- Job: connects the gear of a robot's shoulder-size joint to the next link. Measure z from the face toward that link.
- Gear ring: Ø110, face at z 15.5. Sixteen M5 threads at radius 50, every 22.5° from 0°, start at z 29.5.
- Link's collar: bore Ø122, H7 or closer, from z 0 to 17.5. Its 16 radial M5 screws, at z 7.75 and every 22.5° from 11.25°, reach in to radius 51.3 and are tightened to 7 N m.
- Clocking dowel: Ø4, radius 56, at 5.6°, 4.5 mm deep.
- Cable tube on the axis: Ø19.07 from z 1.5 to 11.5, pressed in; head Ø22 × 1.5 at z 0.
- Shaft seal: Ø47 × 4, flush with the gear face.
- Peak torque 459 N m; tilting moment 260 N m. Grease on the gear side.
- Quantity: 1,000 a year.

Everything here is round one axis, so the flange is turned, then drilled and tapped. The radial screws grip only 61 − 51.3 = 9.7 mm and are loosened at every service, so I choose 7075-T6 for strong threads.

- The rim is Ø121.99 h6. That leaves at least 0.01 mm of play to slide the collar on, and little for the screws to close.
- A 2 mm lip, bored Ø110.03, centres the flange on the gear ring.
- Sixteen axial screws carry the torque by friction: 459 / (0.05 × 16 × 0.15) = 3.8 kN each. Their heads are sunk 5.5 mm, below the face.
- Axial and radial screws stand half a pitch apart. Between the radial threads and the recesses for the axial heads remain √(5.25² + 2.25²) − 2.5 = 3.2 mm of metal.
- The tube's bore is Ø19, with a recess for its head, so nothing stands proud of the face.

The model, in CadQuery:

```python
"""Large output flange. Its face toward the link, z 0 in the brief, lies here at z -94; the gear is on the +z side."""

import math
import cadquery as cq

SPLINE_SLIP = 0.03  # on the bores round the reducer's rings, which come at h7
LEAD = 0.5  # lead-in chamfers
BREAK = 0.3  # lead-ins of thin walls
PITCH = 0.8
CLEARANCE = 5.5
HEAD = 8.5  # ISO 4762
HEAD_PLAY = 0.5
DOWEL_IN = 4.5
collar_od, collar_bore, sunk, line = 141, 122, 3, 4.75
screw, screw_length, count = 5, 14, 16
dowel, dowel_r = 4, 56
COLLAR_SLIP = 0.01  # least play, off the spigot; the walls give so little that bore and spigot are held to close bands
FLANGE_RIM = 2  # pilot over the circular spline
SEAL_WIDTH = 4
LIP = 1.5  # behind a bearing's outer ring

tube_d, seal_d = 18, 47
end_z, flange_length = -81.5, 15.5
spline_d, spline_r = 110, 50

shoulder_z = end_z - 2 * line
face_z = shoulder_z - sunk
gear_z = face_z + flange_length
top = gear_z + FLANGE_RIM
floor = gear_z - SEAL_WIDTH
line_z = shoulder_z + line

od_r = (collar_bore - COLLAR_SLIP) / 2
pilot_r = (spline_d + SPLINE_SLIP) / 2
seal_r = seal_d / 2
bore_r = (tube_d + 1) / 2
mouth_r = (tube_d + 4.5) / 2


def drill_point(d):
    return d / 2 / math.tan(math.radians(59))


# A half section as (r, z) points
flange = (
    cq.Workplane("XZ")
    .polyline([
        (mouth_r, face_z + BREAK), (mouth_r + BREAK, face_z),
        (od_r - 0.8, face_z), (od_r, face_z + 0.8),
        (od_r, top - LEAD), (od_r - LEAD, top),
        (pilot_r + LEAD, top), (pilot_r, top - LEAD),
        (pilot_r, gear_z),
        (seal_r + LEAD, gear_z), (seal_r, gear_z - LEAD),
        (seal_r, floor),
        (bore_r, floor),
        (bore_r, face_z + LIP + LEAD), (bore_r + LEAD, face_z + LIP),
        (mouth_r, face_z + LIP),
    ])
    .close()
    .revolve(360, (0, 0), (0, 1))
)

# spline screws and their heads
flange = (
    flange.faces("<Z").workplane(origin=(0, 0, face_z))
    .polarArray(spline_r, 0, 360, count)
    .cboreHole(CLEARANCE, HEAD + HEAD_PLAY, screw + HEAD_PLAY)
)

# spigot screws, tapped from the rim inward
thread_depth = screw_length + screw - (collar_od - collar_bore) / 2 + 4 * PITCH
core_d = screw - PITCH
thread_end = collar_bore / 2 - thread_depth
core_end = thread_end - 2.5 * PITCH
spigot_screw = (
    cq.Workplane("XZ", origin=(0, 0, line_z))
    .polyline([
        (collar_bore / 2 + 0.2, 0), (collar_bore / 2 + 0.2, screw / 2),
        (thread_end, screw / 2), (thread_end, core_d / 2),
        (core_end, core_d / 2), (core_end - drill_point(core_d), 0),
    ])
    .close()
    .revolve(360, (0, 0), (1, 0))
)
for k in range(count):
    flange = flange.cut(spigot_screw.rotate((0, 0, 0), (0, 0, 1), (k + 0.5) * 360 / count))

# spigot dowel
dowel_d = dowel - 0.02
spigot_dowel = (
    cq.Workplane("XZ", origin=(dowel_r, 0, face_z))
    .polyline([
        (0, -0.2), (dowel_d / 2, -0.2), (dowel_d / 2, DOWEL_IN),
        (0, DOWEL_IN + drill_point(dowel_d)),
    ])
    .close()
    .revolve(360, (0, 0), (0, 1))
    .rotate((0, 0, 0), (0, 0, 1), 0.25 * 360 / count)
)
flange = flange.cut(spigot_dowel)

result = flange
```
